A small walking robot carries its battery under a deck in the torso, and users change it through a hatch in the back. This part holds the battery there. Datum: deck underside z = 0, torso middle x = y = 0, y rearward.

- Battery: 86 wide, 44 long, 19 high, 145 g; it may swell by 0.8 in width and height. Its front end belongs at y = 9.5.
- It slides in and out from the rear. A foam pad on the hatch lid, at y = 52 before it is squeezed, presses it forward.
- Deck: M3 × 6 screws come down at (±47.9, 12) and (±47.9, 29), with 2 mm of deck under their heads.
- Below, the frame's bulkhead ends at z = -22.6. Ahead, servo cases end at y = 3.1. The shell is 115 wide inside.
- A finger must be able to get hold of the pack.
- The robot is often dropped on its side or face.
- One per robot, 100 a year.

The deck already closes the top, so the tray only needs a floor, a front wall and two sides. I print it in PLA on its floor.

The pocket is 86.8 mm wide and 19.8 mm high, which is the pack plus its swelling. With a 2.4 mm floor the tray reaches z = -22.2 and clears the bulkhead by 0.4 mm. The front wall, also 2.4 mm, is what the foam presses the battery against, so the pack can't slide about when the robot falls.

Four round posts of 9 mm stand outside the pocket, full height, with brass inserts in their tops for the screws from the deck. The side walls run between them and end flush with the rear pair. From there only the floor goes on to y = 51, which leaves the pack's end free at the hatch.

The rear edge of the floor slopes down 1.4 mm over 2.5 mm to lead the battery in. A round notch of 9 mm radius in that edge lets a finger reach under the pack.

The model, in CadQuery:

```python
"""Battery tray. Here z counts from the underside of the torso, so the deck's underside, the brief's z = 0, is at DECK_Z = 113.1."""

import math
import cadquery as cq

THIGH_LEAN = 39
SHIN_LEAN = 28
LINK = 78  # thigh and shin, axis to axis
ANKLE_Z = 38
BELLY = 127  # underside of the torso; heights in the trunk count from here


def cos(degrees):
    return math.cos(math.radians(degrees))


KNEE_Z = ANKLE_Z + LINK * cos(SHIN_LEAN)
HIP_Z = KNEE_Z + LINK * cos(THIGH_LEAN) - BELLY
SERVO_TAIL = 35.1
SERVO_FACE = 14.5
DISC_FACE = 18
WALL = 2.4
INSERT_D = 4
INSERT_HOLE = 6.5
BOSS_D = 9
CRADLE_T = 5
CRADLE_TOP = SERVO_TAIL + CRADLE_T
YAW_SERVO_Z = HIP_Z + CRADLE_TOP + DISC_FACE
DECK_Z = YAW_SERVO_Z + SERVO_FACE
DECK_Y = (-47.5, 51)
BATTERY, BATTERY_Y, BATTERY_SWELL = (86, 44, 19), 9.5, 0.8
TRAY_Z = DECK_Z - BATTERY[2] - BATTERY_SWELL - WALL
TRAY_X, TRAY_RAMP = (BATTERY[0] + BATTERY_SWELL) / 2, (2.5, 1.4)
TRAY_HOLES = [(s * (TRAY_X + BOSS_D / 2), y) for s in (-1, 1) for y in (12, 29)]


def block(half, ys, zs):
    return (
        cq.Workplane("XY", origin=(0, ys[0], zs[0]))
        .box(2 * half, ys[1] - ys[0], zs[1] - zs[0], centered=(True, False, False))
    )


front, posts_end = BATTERY_Y, TRAY_HOLES[-1][1] + BOSS_D / 2

posts = (
    cq.Workplane("XY", origin=(0, 0, TRAY_Z))
    .pushPoints(TRAY_HOLES)
    .circle(BOSS_D / 2)
    .extrude(DECK_Z - TRAY_Z)
)
# leads the battery in
ramp = (
    cq.Workplane("YZ", origin=(0, DECK_Y[1], TRAY_Z + WALL))
    .polyline([(0, 0), (-TRAY_RAMP[0], 0), (0, -TRAY_RAMP[1])])
    .close()
    .extrude(TRAY_X, both=True)
)
# for a finger
notch = (
    cq.Workplane("XY", origin=(0, DECK_Y[1], TRAY_Z))
    .circle(9)
    .extrude(1.5 * WALL, both=True)
)
insert_holes = (
    cq.Workplane("XY", origin=(0, 0, DECK_Z))
    .pushPoints(TRAY_HOLES)
    .circle(INSERT_D / 2)
    .extrude(-INSERT_HOLE)
)

tray = (
    block(TRAY_X + WALL, (front - WALL, posts_end), (TRAY_Z, DECK_Z))
    .union(block(TRAY_X, (posts_end, DECK_Y[1]), (TRAY_Z, TRAY_Z + WALL)))
    .union(posts)
    .cut(block(TRAY_X, (front, DECK_Y[1]), (TRAY_Z + WALL, DECK_Z)))
    .cut(ramp)
    .cut(notch)
    .cut(insert_holes)
)

result = tray
```
